- Job: keep the two side plates of a tablet counting cell parallel and at their distance, in the open space below the deck.
- Neighbours: the plates' inner faces are 168 mm apart. Each plate is 5 mm thick and has a 4.5 mm hole on the spacer's axis, countersunk outside for an M4 x 16 screw.
- Load: at worst someone lifts the full cell by one plate, which may pull 180 N along one spacer.
- Environment: dry room, inside the housing, no contact with pills.
- Needed: 400 a year, two in each cell.

The distance between the plates sets the length: 168 mm, with both ends faced square. The part is 12 mm round aluminium 6061 bar. Its outside stays as bought, so the lathe only faces, chamfers, drills and taps each end in a collet.

An M4 x 16 screw reaches 11 mm past a 5 mm plate. The thread is 12.5 mm deep and the drilling 14.5 mm, so the screw clamps the plate before it runs out of thread.

Around the thread the section is π/4 x (12² − 4²) = 100 mm². At 180 N that is 1.8 MPa, so strength doesn't set the diameter. The 12 mm end does: it gives the plate a wide ring to sit on around its 4.5 mm hole. Chamfers of 0.5 mm keep burrs off that face.

CAD program (build123d, mm):

```python
"""Cross spacer."""

import functools
import math
from build123d import *

Z = Vector(0, 0, 1)
CUT = Mode.SUBTRACT
INNER = 84
SPACER_D = 12


def facing(point, way, x_dir=None):
    return Plane(origin=point, x_dir=x_dir, z_dir=way).location


PITCH = {2: 0.4, 3: 0.5, 4: 0.7, 5: 0.8, 6: 1}


def outline(*points, plane=Plane.XY):
    """A polygon; a third number rounds that corner."""
    with BuildSketch() as sketch:
        Polygon(*[p[:2] for p in points], align=None)
        for x, y, r in (p for p in points if len(p) > 2):
            fillet(sketch.vertices().sort_by_distance((x, y, 0))[0], r)
    return plane * sketch.sketch


def turned(*points):
    """The half section of a round piece, as radius and height."""
    return outline(*points, plane=Plane.XZ)


@functools.cache
def bit(*points):
    return Solid.revolve(turned(*points).face(), 360, Axis.Z)


def sink(frame, places, tool):
    add([frame.location.inverse() * place * tool for place in places], mode=CUT)


def blind_tap(d, start, depth):
    r, core = d / 2, (d - PITCH[d]) / 2
    thread = start + math.ceil(2 * (depth + 1.5 * PITCH[d])) / 2
    drilled = thread + math.ceil(4 * PITCH[d]) / 2 + 0.5
    return bit((0, 0.5 - start), (r, 0.5 - start), (r, -thread), (core, -thread), (core, -drilled), (0, -drilled - 0.6 * core))


length = 2 * INNER
d = 4
depth = 11

r = SPACER_D / 2
with BuildPart() as bar:
    revolve(turned((0, 0), (r - 0.5, 0), (r, 0.5), (r, length - 0.5), (r - 0.5, length), (0, length)), Axis.Z)
    sink(Plane.XY, [facing((0, 0, 0), -Z), facing((0, 0, length), Z)], blind_tap(d, 0, depth))

result = bar.part
```
